This cover closes our grab's oil tank and carries the 340 kg power unit; 30 a year. Tank air reaches 0.35 bar. Datum: centre, x toward the valves, mm.

- Tank rim: 14 M10 bolts at radius 402 from 12.86°; 10 mm guide pins there at 51.43° and 205.71°; gasket 748 to 766 across. Fittings above leave an 870 circle for lifting out.
- Motor housing: 246 neck, four M16 at radius 150 from 45°.
- Valve block: M10 at x 208 and 322, y ±85; hose fitting, 37 across, at (234, −1); 14 mm drains at (310, ±55).
- Filter: 86 body at (−79, −289); M10 at (−91, −222) and (−67, −356).
- Hatch: 140 opening at (−282, 0), six M8 at radius 88 from 30°.
- Breather M24 × 1.5 (60, 225); switch M20 × 1.5 (−70, 195); junction box M6 (−174, −170) and (−306, −170).

One flat S355 plate can be both tank lid and base frame, so the whole unit lifts out in one piece.

It is 840 mm across, which leaves 15 mm all round inside the 870 mm circle. At 15 mm thick, tank pressure bends it by about 1.24 × 0.035 × 383² / 15² = 28 MPa, taken as a plain disc. The same thickness gives the M16 and M10 screws enough thread without nuts below, where nobody could reach them. Thread compound seals the tapped holes that open into the tank.

The large openings are laser cut with a little room: 250 mm for the motor housing's neck, 90 mm for the filter, 44 mm for the hose fitting and 18 mm for the drains. Small holes are drilled and tapped through a jig.

The two guide holes are countersunk to 20 mm from below, so that they find their pins as the crane lowers the unit. Three M16 holes near the rim take lifting eyes.

The model, in CadQuery:

```python
"""Deck. The tank's lid, which carries the whole power unit."""

from math import atan2, cos, degrees, radians, sin
import cadquery as cq

TINES = 7
PITCH = 360 / TINES
LID_HATCH = (-230, -265)  # hatch in the grab's top lid, above the return filter, in that lid's axes; half a pitch more gives its bearing on the deck
HATCH_D = 140
COVER_SCREW_R = 88
COVER_SCREWS = 6
DECK_T = 15
DECK_R = 420
DECK_HOLE = 250
TANK_SCREWS = 14
TANK_SCREW_R = 402
GUIDE_MOUTH = 20
GUIDE_BAYS = (1, 4)
DECK_HATCH, EYE_BOLT_R, EYE_BOLT_ANGLES = (-282, 0), 345, (55, 150, 285)
MOTOR_BOLT_R = 150
BLOCK_R = 265
BLOCK_SCREWS = (170, 114)
FACE_SCREWS = (101.6, 69.9)
FACE_PORTS = {"P": (50, 14.3), "A": (34.1, 55.6), "B": (65.9, 55.6), "T": (18.3, 14.3)}
VALVE_Y = 10
RELIEF_X = 55
DRAIN_Y = -45
FILTER_R = 300
FILTER_TURN = 10
FILTER_HOLE = 90
FILTER_SCREW_Y = 68
BREATHER_AT = (60, 225)
BREATHER_THREAD = (24, 1.5)
SWITCH_AT = (-70, 195)
SWITCH_THREAD = (20, 1.5)
BOX_AT = (-240, -170)
BOX_SCREW_X = 66


def polar(centre, radius, angle):
    return centre[0] + radius * cos(radians(angle)), centre[1] + radius * sin(radians(angle))


def bearing(a, b):
    return degrees(atan2(b[1] - a[1], b[0] - a[0]))


def bolt_circle(radius, count, start=0.0):
    return [polar((0, 0), radius, start + i * 360 / count) for i in range(count)]


def corners(size, centre=(0, 0)):
    return [(centre[0] + sx * size[0] / 2, centre[1] + sy * size[1] / 2) for sx, sy in ((1, 1), (-1, 1), (-1, -1), (1, -1))]


TANK_HOLES = bolt_circle(TANK_SCREW_R, TANK_SCREWS, PITCH / 4)
GUIDE_HOLES = [polar((0, 0), TANK_SCREW_R, k * PITCH) for k in GUIDE_BAYS]
MOTOR_HOLES = bolt_circle(MOTOR_BOLT_R, 4, 45)


def cover_holes(centre):
    return [polar(centre, COVER_SCREW_R, (i + 0.5) * 360 / COVER_SCREWS) for i in range(COVER_SCREWS)]


def on_deck(point):
    """A point of the valve block's underside, on the deck."""
    return BLOCK_R - point[1], point[0]


def on_face(point):
    """A point of the valve's mounting face, on the block's top as seen from above."""
    return point[0] - FACE_SCREWS[0] / 2, VALVE_Y + FACE_SCREWS[1] / 2 - point[1]


VALVE_PORTS = {name: on_face(at) for name, at in FACE_PORTS.items()}
RELIEF_DRAINS = [(side * RELIEF_X, DRAIN_Y) for side in (-1, 1)]
FILTER_AT = polar((0, 0), FILTER_R, bearing((0, 0), LID_HATCH) + PITCH / 2)
FILTER_SCREWS = [polar(FILTER_AT, side * FILTER_SCREW_Y, FILTER_TURN + 90) for side in (-1, 1)]
BOX_SCREWS = [(BOX_AT[0] + side * BOX_SCREW_X, BOX_AT[1]) for side in (-1, 1)]
EYE_BOLTS = [polar((0, 0), EYE_BOLT_R, angle) for angle in EYE_BOLT_ANGLES]
P_CLEARANCE, DRAIN_CLEARANCE = 44, 18
DECK_CUT = [
    (DECK_HOLE, [(0, 0)]), (HATCH_D, [DECK_HATCH]), (FILTER_HOLE, [FILTER_AT]), (P_CLEARANCE, [on_deck(VALVE_PORTS["P"])]), (DRAIN_CLEARANCE, [*map(on_deck, RELIEF_DRAINS)]),
]
DECK_DRILLED = 11
DECK_TAPPED = [
    ((16, 2), [*MOTOR_HOLES, *EYE_BOLTS]), ((10, 1.5), [*map(on_deck, corners(BLOCK_SCREWS)), *FILTER_SCREWS]), ((8, 1.25), cover_holes(DECK_HATCH)), ((6, 1), BOX_SCREWS),
    (BREATHER_THREAD, [BREATHER_AT]), (SWITCH_THREAD, [SWITCH_AT]),
]

deck = cq.Workplane("XY").circle(DECK_R).extrude(DECK_T)
for d, places in (*DECK_CUT, (DECK_DRILLED, TANK_HOLES), *[(thread[0], places) for thread, places in DECK_TAPPED]):
    deck = deck.faces(">Z").workplane(origin=(0, 0, 0)).pushPoints(places).hole(d)

# guide holes are countersunk from the underside, where the workplane's y points to -Y
underside = cq.Plane(origin=(0, 0, 0), xDir=(1, 0, 0), normal=(0, 0, -1))
deck = (
    cq.Workplane(underside)
    .add(deck.val())
    .pushPoints([(x, -y) for x, y in GUIDE_HOLES])
    .cskHole(DECK_DRILLED, GUIDE_MOUTH, 90)
)

result = deck
```
